This is the left cover of a drone's tapering rear body, 20 a year. It must come off with hand tools.

At its front edge the body is 374 wide from the centre plane and its top stands at 1,288 above ground. At its rear edge, 965 further aft, it is 86 wide and runs from 834 to 986. The opposite cover meets yours on the centre plane. A cargo door takes everything below height 570. The next cover ahead leaves a 3 mm gap. Rubber tape 19 wide, stuck on last, keeps the rain out of the upper part of that gap and out of the upper centre seam.

An aluminium frame inside offers nine lugs with M5 threads, in rows of four, three and two, about 27, 469 and 870 behind the front edge. The screws have 16 mm washers.

Air pressure reaches 680 Pa. The cover is fitted at about 20 °C and can reach 70 °C in the sun.

The cover is a large double-curved shell that only has to keep its shape and the rain out. Formed ABS sheet does that, and one plug is a small outlay for 20 sets a year. ABS also takes paint well.

Parting on the centre plane makes the forming possible: each section is widest there and narrows outward, so the shell lifts off its plug sideways. The draw is deep, 374 mm at the front end. The finished wall is 1.8 mm. The lower edge is trimmed level at 570 for the door, and 3 mm is left between the two halves.

ABS grows about 67 millionths per kelvin more than aluminium. Over 50 K, half the length moves 965 / 2 x 0.000067 x 50 = 1.6 mm. The nine screw holes are therefore 9 mm for M5, which lets the skin slide 2 mm each way under the washers. Tight holes would make it buckle between the rows.

Crosswise each half grows up to 374 x 0.000067 x 50 = 1.25 mm toward the centre plane. A close seam, with 0.09 mm free on each side, would be 1.16 mm short of that, and in the sun the two edges would meet and push each other out of line. This cover therefore ends 1.5 mm from the centre plane, and the opposite cover's designer is asked for the same. Of the 3 mm between them, 3 - 2 x 1.25 = 0.5 mm is left at 70 °C. The tape still has (19 - 3) / 2 = 8 mm to stick to on each cover.

The model, in CadQuery:

```python
"""Tail cone left.

x points forward and y to the craft's left; the origin is on the ground in the centre plane, 1155 ahead of the cover's front edge.
"""

import math
import cadquery as cq

POD = [  # x, half width, belly, top, height of the widest line
    (-2120, 86, 834, 986, 906), (-1950, 124, 772, 1049, 868), (-1750, 186, 664, 1122, 822),
    (-1550, 257, 540, 1188, 778), (-1350, 324, 448, 1244, 746), (-1100, 386, 410, 1299, 739),
    (-850, 424, 423, 1342, 772), (-600, 440, 446, 1369, 842), (-300, 432, 473, 1382, 944),
    (0, 390, 512, 1383, 1041), (200, 332, 572, 1369, 1090), (380, 246, 695, 1333, 1118),
    (500, 168, 850, 1287, 1127), (580, 102, 1020, 1240, 1130)]
POD_FULLNESS = 0.2
COVER_WALL = 1.8
CONE_SPARE = 0.2  # wall to spare on the tail cones' deep draw
SEAM = 3  # gap between the two halves, which grow toward each other in the sun
NECK_X = POD[0][0]
REAR_SEAM = -1155
HATCH_Z = 570
REAR_FRAME_X, BAY_FRAME_X, NECK_FRAME_X = -1160, -1603, -2004
SKIN_LUG, SKIN_LUG_GAP = (14, 6, 8), 0.45  # width, thickness, end beyond the screw; tapped after welding, through the cover's jig
SKIN_HOLE, SKIN_WASHER = 9, (16, 1.5)  # a cover slides 2 each way under its washers, enough for 50 K
SHORT_LUG, LUG_BITE = 25, 3  # from foot to screw; the foot sits in a notch of the frame
COVER_SCREWS = [(REAR_FRAME_X, -1, SHORT_LUG, (-20, 12, 40, 72)), (BAY_FRAME_X, -1, SHORT_LUG, (-62, 15, 70)),
                (NECK_FRAME_X, -1, SHORT_LUG, (-50, 50))]


def between(a, b, steps):
    return [a + (b - a) * k / steps for k in range(steps + 1)]


def crowded(a, b, steps):
    """Even steps that close up toward both ends, so that a loft keeps its shape there."""
    ends = [(b - a) / steps * share for share in (0.1, 0.4)]
    return [a, *[a + e for e in ends], *between(a, b, steps)[1:-1], *[b - e for e in ends[::-1]], b]


def cos(degrees):
    return math.cos(math.radians(degrees))


def sin(degrees):
    return math.sin(math.radians(degrees))


def solve(function, low, high):
    """Where the function passes through zero between low and high."""
    rising = function(high) > function(low)
    for _ in range(40):
        middle = (low + high) / 2
        low, high = (low, middle) if (function(middle) > 0) == rising else (middle, high)
    return low


def row(rows, x):
    """The sizes at x, on smooth curves through the rows."""
    def slope(k, i):
        near = [rows[j] for j in (k - 1, k + 1) if 0 <= j < len(rows)]
        rates = [(r[i] - rows[k][i]) / (r[0] - rows[k][0]) for r in near]
        weights = [1 / abs(r[0] - rows[k][0]) for r in near]
        return 0 if 0 in rates else sum(r * w for r, w in zip(rates, weights)) / sum(weights)

    k = min(max(sum(r[0] <= x for r in rows) - 1, 0), len(rows) - 2)
    a, b = rows[k], rows[k + 1]
    step = b[0] - a[0]
    t = (x - a[0]) / step
    return [a[i] + t * t * (3 - 2 * t) * (b[i] - a[i]) + step * t * (1 - t) * ((1 - t) * slope(k, i) - t * slope(k + 1, i))
            for i in range(1, len(a))]


def pod(x, turn):
    """A point of the pod's egg-shaped section: turn 0 on the left side's widest line, 90 on top."""
    half, belly, top, widest = row(POD, x)
    full = 1 + POD_FULLNESS * (cos(turn) * sin(turn)) ** 2
    rise = sin(turn) * full
    return cq.Vector(x, half * cos(turn) * full, widest + (top - belly) / 2 * rise + ((top + belly) / 2 - widest) * rise ** 2)


def normal(x, turn):
    """The outward normal of the pod's surface."""
    way = (pod(x + 0.5, turn) - pod(x - 0.5, turn)).cross(pod(x, turn + 0.01) - pod(x, turn - 0.01)).normalized()
    return way if way.dot(pod(x, turn) - pod(x, turn + 180)) > 0 else way * -1


def inset(x, turn, depth, way=None):
    """The point that lies depth under the surface, within the same section."""
    out = normal(x, turn)
    if way is None:
        way = cq.Vector(0, out.y, out.z)
    return pod(x, turn) - way * (depth / way.dot(out))


def half_section(x, turns, depth):
    """Points of half a section; its two ends stay in the parting plane."""
    rim = cq.Vector(0, 0, 1)
    return [inset(x, t, depth, rim if t in (turns[0], turns[-1]) else None) for t in turns]


def curve(points):
    return cq.Edge.makeSpline(points, parameters=list(range(len(points))))


def half_shell(first, last, wall, steps=24):
    """The left half of the hollow pod, lofted through its sections."""
    turns, sections = between(-90, 90, steps), []
    for x in crowded(first, last, max(round(abs(last - first) / 35), 12)):
        outer, inner = half_section(x, turns, 0), half_section(x, turns, wall)[::-1]
        for points in (outer, inner):
            for end in (0, -1):
                points[end] += cq.Vector(0, SEAM / 2, 0)
        sections.append(cq.Wire.assembleEdges([
            curve(outer), cq.Edge.makeLine(outer[-1], inner[0]), curve(inner), cq.Edge.makeLine(inner[-1], outer[0])]))
    return cq.Solid.makeLoft(sections)


def lug_place(face, side, reach, turn):
    """Where a lug lies under the skin with its foot in a frame's edge; z is its screw's axis."""
    def place(x):
        out = normal(x, turn)
        along = (cq.Vector(1, 0, 0) - out * out.x).normalized()
        out = (out + along * normal(x - side * reach / 2, turn).dot(along)).normalized()
        return cq.Plane(pod(x, turn) - out * (COVER_WALL + SKIN_LUG_GAP),
                        xDir=(cq.Vector(1, 0, 0) - out * out.x) * side, normal=out)

    return place(solve(lambda x: place(x).toWorldCoords((-reach, 0, -SKIN_LUG[1] / 2)).x - face + side * LUG_BITE,
                       face, face + 2 * side * reach))


def cover_screws():
    """On the lugs' axes, where the washers' rims meet the skin."""
    places = []
    for face, side, reach, turns in COVER_SCREWS:
        for turn in turns:
            lug = lug_place(face, side, reach, turn)
            lean = lug.zDir.getAngle(normal(lug.origin.x, turn))
            height = COVER_WALL + CONE_SPARE + SKIN_LUG_GAP + SKIN_WASHER[0] / 2 * math.sin(lean)
            places.append(cq.Plane(lug.origin + lug.zDir * height, xDir=lug.xDir, normal=lug.zDir))
    return places


def make_tail_cone_left():
    below_hatch = cq.Workplane("XY", origin=(NECK_X - 10, -10, 0)).box(1000, 500, HATCH_Z, centered=False)
    cone = cq.Workplane(obj=half_shell(REAR_SEAM, NECK_X, COVER_WALL)).cut(below_hatch)
    for place in cover_screws():
        cone = cone.cut(cq.Workplane(place).circle(SKIN_HOLE / 2).extrude(6, both=True))
    return cone


result = make_tail_cone_left()
```
